- Left half of a toy's gearbox; 100,000 yearly, dry use. Loads: 25 N on any peg, 22 mN·m at the output.
- Datum: seam x=0; (y,z) in mm. Underside z=29.3; nose y=23.3; top rear corner (75.5,67.8). Top falls 7.5° forward; back slopes 60°.
- Pegs for 3.4 holes, 4 deep from x=15: (67.4,63.4) (75.8,59.9) (75.6,54.8) (84.4,46.5) (29,55.2) (34,56.9) (33.6,52.2) (34.4,39.8) (59,50.8) (46,59.5) (41.3,37.5).
- Snap pin, same hole, x=15.8 to 9.8: (52.9,33.2).
- Other half's 2 mm pins, 4 long: (28.8,48.8) (40.2,57.2) (69,41).
- Motor, 7 mm, nose x=6.8: (67,52.5).
- Spindles, 1 mm, to x=13: (58.8,55.8), carrying a 15 mm gear, x=7.8–9.4; (50,54.1), carrying another 15 mm gear, x=5.2–6.8.
- Output sleeve, 4.6 mm: (50,44.3); gear face x=4.3.
- In the seam: posts that snap into 4.5 holes from below, y=44, 54. Trapped there: nose foot 5x3.5, z=55; neck foot 5x4.8, 23.2 along top; socket 6x4.5, 21.2 down back.
- 3.4 holes at x=7.5: 9.3 along top, parallel to back; 10 down back, square to it.

Motor and gears lie on cross axes, so the shell parts at the seam and its bearings are moulded in one piece, at fixed distances from each other. It is injection moulded in ABS with 1.5 mm walls and one degree of draft. Slide pins form the holes in top and back.

The peg bosses end at x=9.8, which leaves the middle free for motor and gears. Where bosses stand closest together or near a wall, webs 2.2 or 3 mm wide join them, so the mould needs no thin steel there.

The output sleeve runs in a 4.8 mm bore. Its tube reaches in to x=4.6 and stops the gear with 0.3 mm of float. Spindles enter 1.1 mm bores. A 7.1 mm cradle centres the motor's nose; it is cut away on one side, because the 15 mm gear turns only 8.8 mm from the motor's axis. Half notches at the seam trap the feet and the socket without fasteners. Four hexagonal recesses complete the side.

The model, in CadQuery:

```python
"""Body shell left."""

from math import acos, atan2, cos, degrees, dist, radians, sin, tan
import cadquery as cq

WALL = 1.5
DRAFT = tan(radians(1))
PLAY = 0.2  # a journal is so much smaller than its bore
LEAD = 0.3  # lead-in of pegs and bores
SEAT = 2.2
PEG_HOLE, PEG_DEPTH, PEG_BOSS = 3.4, 4, 5.7
PIN_HOLE = 2  # pins that close the shells
SIDE = cq.Plane.named("YZ")
PLAN = cq.Plane.named("XY")


def polar(centre, radius, angle):
    return centre[0] + radius * cos(radians(angle)), centre[1] + radius * sin(radians(angle))


def bearing(a, b):
    return degrees(atan2(b[1] - a[1], b[0] - a[0]))


def between(a, to_a, b, to_b):
    """The axis that lies to_a from a and to_b from b, left of the line from a to b."""
    span = dist(a, b)
    return polar(a, to_a, bearing(a, b) + degrees(acos((to_a**2 + span**2 - to_b**2) / (2 * to_a * span))))


def sloped(origin, slope):
    """A plane through origin, turned about x by slope."""
    return cq.Plane(origin, (1, 0, 0), (0, -sin(radians(slope)), cos(radians(slope))))


def side_of(plane):
    """The plane that sees another one from its side: along its y and out of it."""
    return cq.Plane(plane.origin, plane.yDir, plane.xDir)


MOTOR_PINION, CLUSTER_WHEEL, CLUSTER_PINION, OUTPUT_GEAR = (0.4, 8, 0.3, 0.9), (0.4, 36, -0.3, 1.05), (0.4, 9, 0.3, 0.9), (0.4, 40, -0.3, 1.15)
DRIVE_PINION, IDLER, DISC_GEAR = (1, 10, 0.25, 1), (1, 12, 0.25, 1), (1, 20, -0.25, 1)


def centres(a, b):
    return a[0] * ((a[1] + b[1]) / 2 + a[2] + b[2])


MOTOR_AT, OUTPUT_AT, DISC_AT = (67, 52.5), (50, 44.3), (71, 11.3)
SECOND_AT = polar(OUTPUT_AT, centres(CLUSTER_PINION, OUTPUT_GEAR), 90)
FIRST_AT = between(SECOND_AT, centres(CLUSTER_WHEEL, CLUSTER_PINION), MOTOR_AT, centres(MOTOR_PINION, CLUSTER_WHEEL))
LOWER_AT = polar(DISC_AT, centres(IDLER, DISC_GEAR), 125)
UPPER_AT = between(LOWER_AT, centres(IDLER, IDLER), OUTPUT_AT, centres(DRIVE_PINION, IDLER))  # the snap pin's axis
TEETH_FROM = 16
GEAR_SEAT = TEETH_FROM - 0.2  # the bosses that the gears outside the shell run against
GEAR_HUB, SLEEVE_D = 6.6, 4.6
SPINDLE_D = 1
SPINDLE_TO = 13
SECOND_X = 6.8
OUTPUT_X = 4.3
END_FLOAT = 0.3
MOTOR_D = 7
MOTOR_X = 6.8
BODY_HALF, BODY_EDGE = 15, 1
BOSS_END = BODY_HALF - PEG_DEPTH - 1.2  # where the peg bosses end inside, and the gear pins catch
NOSE_Y, BELLY_Z, TOP_SLOPE, BACK_SLOPE, BACK_L = 23.3, 29.3, 7.5, -60, 26.3
BACK_TOP = (75.5, 67.8)
NOSE_TOP = (NOSE_Y, BACK_TOP[1] - (BACK_TOP[0] - NOSE_Y) * tan(radians(TOP_SLOPE)))
BODY = [(*NOSE_TOP, 3.5), (*BACK_TOP, 2.5), (*polar(BACK_TOP, BACK_L, BACK_SLOPE), 2.5), (61, BELLY_Z, 8), (40, BELLY_Z, 8), (31, 35.5, 40), (NOSE_Y, 46.5, 14)]
SHOULDER_AT = (46, 59.5)
HIP_AT = (41.3, 37.5)
LOW_HOLE = (34.4, 39.8)
MID_HOLE = (59, 50.8)
ROUND_HOLES = [(67.4, 63.4), (75.8, 59.9), (75.6, 54.8), (84.4, 46.5), (29, 55.2), (34, 56.9), (33.6, 52.2), LOW_HOLE, MID_HOLE, SHOULDER_AT, HIP_AT]
HEX_HOLES = [(72.3, 63.2, 3.8), (81.8, 50.6, 3.8), (77.6, 45.3, 3.8), (35.2, 45.6, 5)]  # y, z, across corners
SHELL_PINS = [(28.8, 48.8), (40.2, 57.2), (69, 41)]
BOSS_WEB_W, BOSS_WEBS = 2.2, [((31, 54.7), (33, 54.7)), ((34.1, 50.2), (34.7, 48)), ((69.9, 64.2), (69.9, 66)), ((73.6, 66.3), (76.3, 62))]
MOTOR_PAD_D, MOTOR_PAD_H = 10, 0.8
PATCH_Z, PATCH_W, PATCH_H = 49.8, 6, 3.6  # small raised patch on the nose
BRIDGE_AT = (19, 55)
STEM_W, STEM_L, NECK_STEM = 5, 3.6, 4.9  # feet that are trapped in the seam
POSTS_Y = (44, 54)
POST_HOLE = 4.5
BODY_SOCKET_Y = 21.2  # the motor's socket, down the back face
RAIL_BACK = 9.3
RAIL_X = 7.5
TOP = sloped(cq.Vector(0, *BACK_TOP), TOP_SLOPE)  # the body's top face
BACK = sloped(cq.Vector(0, *BACK_TOP), BACK_SLOPE)  # its back face: y runs down it, z out of it
PIVOT = (52, 68.5)
BOX_PEG = (7.5, 10)
SOCKET = (6, 4.5, 6)
PLUG_PITCH = 2


def outline(plane, height, corners, inset=0.0):
    """A wire through corners (a, b) or (a, b, radius), drawn in by inset, at a height over the plane."""
    points = [cq.Vector(c[0], c[1]) for c in corners]
    rings = list(zip(points[-1:] + points[:-1], points, points[1:] + points[:1]))
    way = 1 if sum(p.cross(q).z for _, p, q in rings) > 0 else -1
    drawing = cq.Workplane(plane).workplane(offset=height)
    for k, (corner, (before, p, after)) in enumerate(zip(corners, rings)):
        a, b = (p - before).normalized(), (after - p).normalized()
        half = atan2(a.cross(b).z, a.dot(b)) / 2
        left, hand = cq.Vector(-(a + b).y, (a + b).x).normalized(), 1 if half > 0 else -1
        p = p + left * (way * inset / cos(half))
        radius = max(corner[2] - inset * way * hand, 0.1) if len(corner) > 2 else 0
        run = radius * tan(abs(half))
        start = p - a * run
        drawing = drawing.lineTo(start.x, start.y) if k else drawing.moveTo(start.x, start.y)
        if radius:
            middle, end = p + left * (hand * radius * (1 / cos(half) - 1)), p + b * run
            drawing = drawing.threePointArc((middle.x, middle.y), (end.x, end.y))
    return drawing.close().val()


def rect(a0, a1, b0, b1):
    return [(a0, b0), (a1, b0), (a1, b1), (a0, b1)]


def about(at, length, width):
    return rect(at[0] - length / 2, at[0] + length / 2, at[1] - width / 2, at[1] + width / 2)


def strip(a, b, width):
    """The corners of a strip from a to b."""
    way = bearing(a, b)
    return [polar(a, width / 2, way - 90), polar(b, width / 2, way - 90), polar(b, width / 2, way + 90), polar(a, width / 2, way + 90)]


def hexagon(at, across_corners, turned=0):
    return [polar(at, across_corners / 2, turned + 60 * k) for k in range(6)]


def rise(start, end, bevel=0.0, inset=0.0):
    """Levels (height, inset) of a drafted wall from start to end, with a bevel at its end."""
    lean = inset + abs(end - start) * DRAFT
    under = [(end - bevel * (1 if end > start else -1), lean - bevel * DRAFT)] if bevel else []
    return [(start, inset), *under, (end, lean + bevel)]


def cone(d, start, end, bevel=0.0):
    """Steps (diameter, height) of a drafted round."""
    return [(d - 2 * inset, height) for height, inset in rise(start, end, bevel)]


def bore(d, mouth, end, lead=0.2):
    """Steps of a bore with a lead-in at its mouth."""
    return [(d + 2 * lead, mouth), (d, mouth + lead * (1 if end > mouth else -1)), (d, end)]


def socket(d, mouth, end, lead=0.2):
    """Steps of a deep hole for a peg."""
    seat = mouth + SEAT * (1 if end > mouth else -1)
    return bore(d, mouth, seat, lead) + cone(d, seat, end)[1:]


def pad(plane, corners, levels):
    """Raises an outline through its levels."""
    wires = [outline(plane, height, corners, inset) for height, inset in levels]
    return cq.Workplane(obj=cq.Solid.makeLoft(wires, True))


def turn(plane, at, steps):
    """Revolves steps (diameter, height) about the plane's normal through at."""
    half = [(0, steps[0][1]), *[(d / 2, height) for d, height in steps], (0, steps[-1][1])]
    section = cq.Plane(plane.toWorldCoords(at), plane.yDir * -1, plane.xDir * -1)
    return cq.Workplane(section).polyline(half).close().revolve(360, (0, 0), (0, 1))


def tip_radius(gear):
    return gear[0] * (gear[1] / 2 + gear[2] + gear[3])


NECK_ON_TOP = TOP.toLocalCoords(cq.Vector(0, *PIVOT))  # the pivot, seen from the body's top face
RAIL = sloped(TOP.toWorldCoords((0, -RAIL_BACK)), 90 + BACK_SLOPE)  # its pegs lie along the body's back, square to the tray's pegs
BACK_SIDE = side_of(BACK)  # sketches down and out of the back face
SLIDE_HOLES = [(RAIL, (RAIL_X, 0)), (BACK, BOX_PEG)]


def seam_notches(shell):
    """For the nose bridge, the neck post, the chassis posts and the motor's socket."""
    notch = rise(0, STEM_W / 2 + 0.05, inset=-0.05)
    shell = shell.cut(pad(SIDE, rect(NOSE_Y - 1, NOSE_Y + 3, BRIDGE_AT[1] - STEM_L / 2, BRIDGE_AT[1] + STEM_L / 2), notch))
    shell = shell.cut(pad(side_of(TOP), rect(NECK_ON_TOP.y - NECK_STEM / 2, NECK_ON_TOP.y + NECK_STEM / 2, -3, 1), notch))
    for y in POSTS_Y:
        shell = shell.cut(turn(PLAN, (0, y), [(POST_HOLE, BELLY_Z - 1), (POST_HOLE, BELLY_Z + 3)]))
    return shell.cut(pad(BACK_SIDE, about((BODY_SOCKET_Y, -1), SOCKET[1], 4), rise(0, SOCKET[0] / 2 + 0.05, inset=-0.08)))


def body_shell():
    """What both shells share, drawn as the left one."""
    floor, hole_end = BODY_HALF - WALL, BODY_HALF - PEG_DEPTH
    shell = (
        pad(SIDE, BODY, rise(0, BODY_HALF))
        .faces(">X").edges().fillet(BODY_EDGE)
        .union(pad(SIDE, rect(NOSE_Y - 0.7, NOSE_Y + 1, PATCH_Z - PATCH_H / 2, PATCH_Z + PATCH_H / 2), rise(0, PATCH_W / 2, 0.5)))
        .union(turn(SIDE, MOTOR_AT, cone(MOTOR_PAD_D, floor, BODY_HALF + MOTOR_PAD_H, 0.4)))
        .cut(pad(SIDE, BODY, rise(0, floor, inset=WALL)))
    )
    for at in [*ROUND_HOLES, UPPER_AT]:
        shell = shell.union(turn(SIDE, at, cone(PEG_BOSS, floor, BOSS_END)))
    for at, length, angle in ((LOW_HOLE, 3.7, 225), (MID_HOLE, 4, bearing(MID_HOLE, MOTOR_AT)), (MID_HOLE, 4, bearing(MID_HOLE, FIRST_AT))):
        shell = shell.union(pad(SIDE, strip(at, polar(at, length, angle), 3), rise(floor, BOSS_END)))  # webs
    for y, z, size in HEX_HOLES:
        shell = shell.union(turn(SIDE, (y, z), cone(size + 2.2, floor, BOSS_END)))
    for a, b in BOSS_WEBS:
        shell = shell.union(pad(SIDE, strip(a, b, BOSS_WEB_W), rise(floor, BOSS_END)))
    # a rib backs the motor's socket against the push of its plug
    rear, edge = -SOCKET[2], BODY_SOCKET_Y - SOCKET[1] / 2
    shell = shell.union(pad(BACK_SIDE, rect(edge, BACK_L - 1, rear - 1.4, rear + 0.15), rise(floor, PLUG_PITCH)))
    shell = shell.union(pad(BACK_SIDE, rect(edge - 1, BACK_L - 1, rear - 2, rear + 2), rise(floor, BOSS_END)))
    for at in ROUND_HOLES:
        shell = shell.cut(turn(SIDE, at, socket(PEG_HOLE, BODY_HALF, hole_end, 0.15)))
    for y, z, size in HEX_HOLES:
        shell = shell.cut(pad(SIDE, hexagon((y, z), size, 0 if size > 4 else 30), rise(BODY_HALF, hole_end)))
    # bearings of the gear train
    for at in (UPPER_AT, OUTPUT_AT):
        shell = shell.union(turn(SIDE, at, cone(GEAR_HUB, floor, GEAR_SEAT)))
    shell = shell.cut(turn(SIDE, UPPER_AT, socket(PEG_HOLE, GEAR_SEAT, BOSS_END)))
    shell = shell.cut(turn(SIDE, OUTPUT_AT, bore(SLEEVE_D + PLAY, GEAR_SEAT, floor)))
    shell = seam_notches(shell)
    # peg holes for the top rail and the battery tray
    for plane, at in SLIDE_HOLES:
        shell = shell.cut(turn(plane, at, [(PEG_HOLE, 2), (PEG_HOLE, -2.8)]))
    return shell


def thrust_tube(shell, top):
    """The output shaft's bearing, drawn out until it stops the output gear."""
    floor, d = BODY_HALF - WALL, SLEEVE_D + PLAY
    shell = shell.union(turn(SIDE, OUTPUT_AT, cone(SLEEVE_D + 3.2, floor, top)))
    return shell.cut(turn(SIDE, OUTPUT_AT, [(d, floor), (d, floor - 0.6), (d + 2 * DRAFT * (floor - top), top + LEAD), (d + 2 * DRAFT * (floor - top) + LEAD, top)]))


floor, nose = BODY_HALF - WALL, MOTOR_X + 0.15
shell = body_shell()
for at in SHELL_PINS:
    shell = shell.union(turn(SIDE, at, cone(4.6, floor, 0)))
    shell = shell.cut(turn(SIDE, at, socket(PIN_HOLE, 0, floor - 1)))
top, (y, z) = OUTPUT_X + END_FLOAT, OUTPUT_AT
shell = thrust_tube(shell, top)
shell = shell.cut(pad(SIDE, rect(y - 5, y + 5, z + 1.5, z + 5), rise(top, SECOND_X + 0.8)))  # open toward the second gear
# cradle round the motor's nose, open toward the first gear
cradle = (
    turn(SIDE, MOTOR_AT, cone(MOTOR_D + 2.7, floor, nose - 3.1))
    .cut(turn(SIDE, MOTOR_AT, bore(MOTOR_D + 0.1, nose - 3.1, nose, LEAD) + cone(5.2, nose, floor)))
    .cut(turn(SIDE, FIRST_AT, cone(2 * tip_radius(CLUSTER_WHEEL) + 1, nose - 3.2, BOSS_END)))
)
shell = shell.union(cradle)
away = bearing(FIRST_AT, SECOND_AT)  # a rib stops the second gear short of the first
shell = shell.union(pad(SIDE, strip(polar(SECOND_AT, 1.1, away), polar(SECOND_AT, 3.2, away), 1.6), rise(floor, SECOND_X + END_FLOAT)))
for at in (FIRST_AT, SECOND_AT):
    shell = shell.union(turn(SIDE, at, cone(3.8, floor, BOSS_END)))
    shell = shell.cut(turn(SIDE, at, bore(SPINDLE_D + 0.1, BOSS_END, SPINDLE_TO + END_FLOAT, LEAD)))

result = shell
```
